When a painting robot's lower arm reaches the end of its swing, a stop on the arm must meet a fixed steel stop on the turret. Design the arm's half. The fixed half is an arc of 88° between radii of 129 and 147 mm about the joint, and stands 25 mm up from the reducer's flange. The arm's flat aluminium face lies 37 mm from that flange. M10 screw heads, 10 mm high, stand on the flange at a radius of 138 mm and must be cleared. The arm needs 216° between the two contacts. The drive can push with 6,000 N m, and light knocks during teaching should be cushioned. 400 robots a year.

The angle follows at once: 360 − 216 − 88 = 56°. I give the dog the same radii as its partner, so the faces meet fully. At 25 mm thick it clears the screw heads by 2 mm and overlaps the fixed stop by 13 mm.

The force is 6,000 / 0.138 = 43.5 kN, on 13 × 18 mm of contact, less a 10 mm hole for a plug: 280 MPa on 155 mm². Wear plate of 450 HB takes that without upsetting, and is laser-cut to the arc.

Screws alone shouldn't carry this in shear. Four 12 mm dowel holes, 18 mm deep, take 10.9 kN each on average. But the push comes in at one end and passes the middle of the four pins by 19.5 mm, so it also twists the dog: the pin nearest the contact takes 16.6 kN, or 147 MPa in shear, which a hardened pin bears. Set 18 mm deep in the arm, it presses on the aluminium with 77 MPa on average. Two M6 in counterbores only hold the dog down against tipping. The hole in each end face is 12 mm deep and holds a urethane plug that stands proud and takes the light knocks before steel meets steel.

CAD program (FreeCAD, mm):

```python
"""J2 dog. The origin is on the joint's axis; z = 0 is the arm's face, and z runs toward the reducer's flange."""

import math
import FreeCAD as App
import Part
from FreeCAD import Vector


def polar(r, angle, z=0):
    return Vector(r * math.cos(math.radians(angle)), r * math.sin(math.radians(angle)), z)


CLEAR = 6.6
SPOT = 11
DRILL_POINT = 140
REAM_STOCK = 0.2
PIN_GRIP = 0.02
BUFFER_PLUG = (5, 9.9, -12, 3)
STOP_PIN = (12, 35, 18)
RADII = (129, 147)
SPAN = 56
T = 25
MIDDLE = sum(RADII) / 2
UP = Vector(0, 0, 1)
DOWN = Vector(0, 0, -1)


def arc_face():
    """A piece of a flat ring, with its middle on +x."""
    inner, outer = RADII
    half = SPAN / 2
    edges = [
        Part.LineSegment(polar(inner, -half), polar(outer, -half)).toShape(),
        Part.Arc(polar(outer, -half), polar(outer, 0), polar(outer, half)).toShape(),
        Part.LineSegment(polar(outer, half), polar(inner, half)).toShape(),
        Part.Arc(polar(inner, half), polar(inner, 0), polar(inner, -half)).toShape(),
    ]
    return Part.Face(Part.Wire(edges))


def drill(d, depth, at, way, point=DRILL_POINT):
    """A drilled hole with its conical bottom; depth is to the full diameter."""
    tip = d / 2 / math.tan(math.radians(point / 2))
    return [
        Part.makeCylinder(d / 2, depth, at, way),
        Part.makeCone(d / 2, 0, tip, at + way * depth, way),
    ]


cutters = []

# counterbored screw holes
for angle in (-12, 12):
    at = polar(MIDDLE, angle, T)
    cutters.append(Part.makeCylinder(CLEAR / 2, T, at, DOWN))
    cutters.append(Part.makeCylinder(SPOT / 2, 6, at, DOWN))

# reamed pin holes; the drill goes 1 mm deeper than the reamer
pin = STOP_PIN[0] + PIN_GRIP
for angle in (-18, -6, 6, 18):
    at = polar(MIDDLE, angle)
    cutters.append(Part.makeCylinder(pin / 2, STOP_PIN[2], at, UP))
    cutters += drill(pin - REAM_STOCK, STOP_PIN[2] + 1, at, UP)

# buffer plug holes, square to the end faces
for hand in (-1, 1):
    inward = polar(1, hand * (SPAN / 2 - 90))
    cutters += drill(10, -BUFFER_PLUG[2], polar(138, hand * SPAN / 2, 17), inward, point=118)

result = arc_face().extrude(Vector(0, 0, T))
result = result.cut(cutters).removeSplitter()
Part.show(result)
```
